At each end of a media console a short rail ties the front and rear legs together at shelf height, between the shelf and a closed end panel below it. 600 a year, for heated rooms.

Datum: middle of the outer lower edge; x along, y inward, z up to the shelf's surface at 40. The legs are 410 apart and 40 deep in y. Each has a mortise at y 8–20, z 10–35, open to 37 mm from its inner face on the outer side; a long rail's tenon comes in at right angles with its tip on the 45-degree diagonal. The end panel below has a 6 mm core, at y 4–10, that reaches up to z 8. The shelf's 6 mm core reaches in to y 32 at z 30–36; the shelf's boards stop at y 40.

It takes up to 75 N from the shelf, and its share of a 250 N push from front to back.

The load is small; what matters is a stiff joint with the legs and two panels held in one short rail. I make it of pine, 40 x 40, sawn and routed.

The tenons are 12 x 25 mm, with tips at 45 degrees: 36 mm long on the outer side and 24 on the inner. That uses the leg's depth for glue and still clears the long rail's tenon.

Both grooves are 6.2 wide and 10 deep and run from end to end, so they need no stopped cuts. The one for the end panel lies under the tenon, which starts at z 10, just where the groove ends. The one for the shelf is on the inner face, 10 mm clear of the tenon. With both cores glued in, the panels brace the corners against the push. The upper outer edge is rounded 2 mm; the rest stays square, to lie flush.

CAD program (FreeCAD, mm):

```python
"""Shelf end rail."""

import FreeCAD as App
import Part
from FreeCAD import Vector

DEPTH = 500
LEG_X, LEG_Y = 45, 40  # the long rails are LEG_X wide, the end rails LEG_Y
RAIL = 40  # height of every rail
EASE = 2
SPAN_X = DEPTH - 2 * LEG_X
BOARD_T = 4
PLY = 6
GROOVE_D = 10
FIT = 0.2  # play in glued joints
GROOVE, PANEL_T = PLY + FIT, PLY + 2 * BOARD_T
GROOVE_AT = PANEL_T / 2
TENON_T, TENON_W, CHEEK, TIP_GAP = 12, 25, 8, 1  # rail tenons, CHEEK behind the outer face
TENON_AT = CHEEK + TENON_T / 2
span = SPAN_X
width = LEG_Y
post = LEG_X

rail = Part.makeBox(span, width, RAIL, Vector(-span / 2, 0, 0))
top_edges = [
    e
    for e in rail.Edges
    if abs(e.CenterOfMass.y) < 1e-6 and abs(e.CenterOfMass.z - RAIL) < 1e-6
]
rail = rail.makeFillet(EASE, top_edges)

shelf_groove = Part.makeBox(
    span,
    2 * GROOVE_D,
    GROOVE,
    Vector(-span / 2, width - GROOVE_D, RAIL - GROOVE_AT - GROOVE / 2),
)
panel_groove = Part.makeBox(
    span,
    GROOVE,
    2 * GROOVE_D,
    Vector(-span / 2, GROOVE_AT - GROOVE / 2, -GROOVE_D),
)

tip = span / 2 + post - CHEEK - TIP_GAP
outline = Part.makePolygon(
    [
        Vector(-tip, TENON_AT - TENON_T / 2, GROOVE_D),
        Vector(tip, TENON_AT - TENON_T / 2, GROOVE_D),
        Vector(tip - TENON_T, TENON_AT + TENON_T / 2, GROOVE_D),
        Vector(-tip + TENON_T, TENON_AT + TENON_T / 2, GROOVE_D),
        Vector(-tip, TENON_AT - TENON_T / 2, GROOVE_D),
    ]
)
tenons = Part.Face(outline).extrude(Vector(0, 0, TENON_W))

result = rail.cut(shelf_groove).cut(panel_groove).fuse(tenons).removeSplitter()
Part.show(result)
```
